- Job: take the pull of two belt-tensioning screws at one end of a linear actuator, and carry that end of its roof.
- Positions are y from the middle plane and z from the base's underside.
- It is let into a notch in the base, 146 mm wide and 12 mm deep, with 4.2 mm corner radii. The base behind it is up to 34.5 mm high.
- Base threads: M5, 12 mm deep, at (±27, 8) and (±61.5, 26.5).
- Tensioning screws: M6 at (±14, 60), together pulling up to 3,100 N toward the base.
- Two M8 screws at (±41, 21) must push from this part against the sliding bearing carrier behind it.
- Roof: two M5 screws from above at y = ±40, seat at z = 109.5, 6 mm behind the outer face.
- A flat cap covers the outer face, so nothing may protrude.
- 800 a year, indoors.

The tensioning screws pull at z = 60 while the base supports the plate only to about z = 32. That gives 3,100 × 28 mm = 87 N m. Across 146 × 12 mm the stress is 25 MPa. Even with sideways bending on top, 12 mm of 6061 is ample, and it matches the notch's depth. The low M5 screws stop the foot from kicking outward.

The plate is milled from both sides. Above the base it narrows to two posts, 18 mm wide, that rise to the roof's seat and hold its threads. Counterbores sink the M5 and M6 heads below the outer face. The M8 threads use the full thickness.

The rear side edges have 4.2 mm chamfers, the size of the notch's corner radii, so the plate reaches its seat. Chamfers of 2.6 mm would clear the middle of the radii, but their ends would be up to 0.3 mm too full: the plate would stop 0.7 mm short of its seat and stand proud under the cap.

The model, in build123d:

```python
"""Idler end plate."""

import math
from collections import namedtuple
from build123d import *

AXIS_Z = 60  # idler, drive shaft and motor
RIB_Y = 27
SHOULDER_Z = 34.5
PLATE_PORTS = [(RIB_Y, 8), (61.5, 26.5)]
NOTCH_Y = 73
COVER_SCREW_Y = 40
COVER_SCREW_END = 6
COVER_PAD_Z = 109.5
IDLER_PLATE_T = 12
PLATE_FOOT = 1.5
IDLER_PLATE_Y, IDLER_PLATE_CHAMFER = NOTCH_Y - 0.1, 4.2  # the chamfer is as large as the notch's corner radius
BUFFER_Y = 41
TENSION_Y = 14
BACKSTOP = (BUFFER_Y, 21)
PITCH = {3: 0.5, 4: 0.7, 5: 0.8, 6: 1, 8: 1.25}
CORE = {3: 2.5, 4: 3.3, 5: 4.2, 6: 5, 8: 6.8}
CLEAR = {3: 3.4, 4: 4.5, 5: 5.5, 6: 6.6, 8: 9}
SINK = {4: (8, 4.5), 5: (9.5, 5.5), 6: (11, 6.5)}  # counterbores for ISO 4762
DRILL_POINT = 118
MOUTH = 0.3
UP = (0, 0, 1)
FRONT = (-1, 0, 0)
BACK = (1, 0, 0)
SIDES = (-1, 1)
Holes = namedtuple("Holes", "kind at face d depth pilot pilot_depth sink", defaults=(0, 0, None))


def tapped(size, depth, face, at, through=False):
    """Threads to depth; a blind one is drilled three pitches deeper."""
    return Holes("tap", at, face, size, depth, CORE[size], 0 if through else depth + 3 * PITCH[size])


def drilled(d, depth, face, at, sink=None):
    """Through holes; sink is a counterbore's (diameter, depth)."""
    return Holes("drill", at, face, d, depth, sink=sink)


def both(points):
    """Each (x, y, z) on both sides of the middle plane."""
    return [(x, side * y, z) for x, y, z in points for side in SIDES]


def hole_shape(row):
    r = row.d / 2
    if row.sink:
        side = [(row.sink[0] / 2, 0), (row.sink[0] / 2, -row.sink[1]), (r, -row.sink[1])]
    else:
        side = [(r + MOUTH, 0), (r, -MOUTH)] if row.kind == "ream" else [(r, 0)]
    side.append((r, -row.depth))
    if row.pilot_depth:
        p = row.pilot / 2
        side += [(p, -row.depth), (p, -row.pilot_depth), (0, -row.pilot_depth - p / math.tan(math.radians(DRILL_POINT / 2)))]
    else:
        side.append((0, -row.depth))
    with BuildPart() as shape:
        revolve(Plane.XZ * outline([(0, 0), *side]), Axis.Z)
    return shape.part


def drill(rows):
    """Cuts rows of holes into the part being built."""
    for row in rows:
        shape = hole_shape(row)
        with Locations(*[Plane(point, z_dir=row.face) for point in row.at]):
            add(shape, mode=Mode.SUBTRACT)


IDLER_PLATE_HOLES = {
    "base screws": drilled(CLEAR[5], IDLER_PLATE_T, FRONT, both([(0, *p) for p in PLATE_PORTS]), SINK[5]),
    "tension screws": drilled(CLEAR[6], IDLER_PLATE_T, FRONT, both([(0, TENSION_Y, AXIS_Z)]), SINK[6]),
    "backstop screws": tapped(8, IDLER_PLATE_T, FRONT, both([(0, *BACKSTOP)]), through=True),
    "cover screws": tapped(5, 11, UP, both([(COVER_SCREW_END, COVER_SCREW_Y, COVER_PAD_Z)])),
}


def outline(corners):
    """A closed sketch through (u, v) corners; a third number rounds that corner."""
    with BuildSketch() as sketch:
        with BuildLine():
            Polyline(*[c[:2] for c in corners], close=True)
        make_face()
        for radius in sorted({c[2] for c in corners if len(c) > 2}):
            spots = [Vector(c[:2]) for c in corners if c[2:] == (radius,)]
            fillet([v for v in sketch.vertices() if any((Vector(v) - s).length < 1e-6 for s in spots)], radius)
    return sketch.sketch


def whole(half):
    """The corners of a symmetric section, from those of its +y half."""
    right = [c for c in half if c[0] > 0]
    return right + [(-c[0], *c[1:]) for c in reversed(right)]


def idler_plate_outline():
    post = COVER_SCREW_Y + 9, COVER_SCREW_Y - 9
    return outline(whole([(IDLER_PLATE_Y, PLATE_FOOT), (IDLER_PLATE_Y, SHOULDER_Z), (post[0], 50, 10), (post[0], COVER_PAD_Z), (post[1], COVER_PAD_Z), (post[1], 72, 10)]))


with BuildPart() as plate:
    extrude(Plane.YZ * idler_plate_outline(), IDLER_PLATE_T, dir=BACK)
    y, c = IDLER_PLATE_Y, IDLER_PLATE_CHAMFER
    for side in SIDES:
        extrude(outline([(IDLER_PLATE_T - c, side * y), (IDLER_PLATE_T, side * y), (IDLER_PLATE_T, side * (y - c))]), AXIS_Z, dir=UP, mode=Mode.SUBTRACT)
    drill(IDLER_PLATE_HOLES.values())

result = plate.part
```
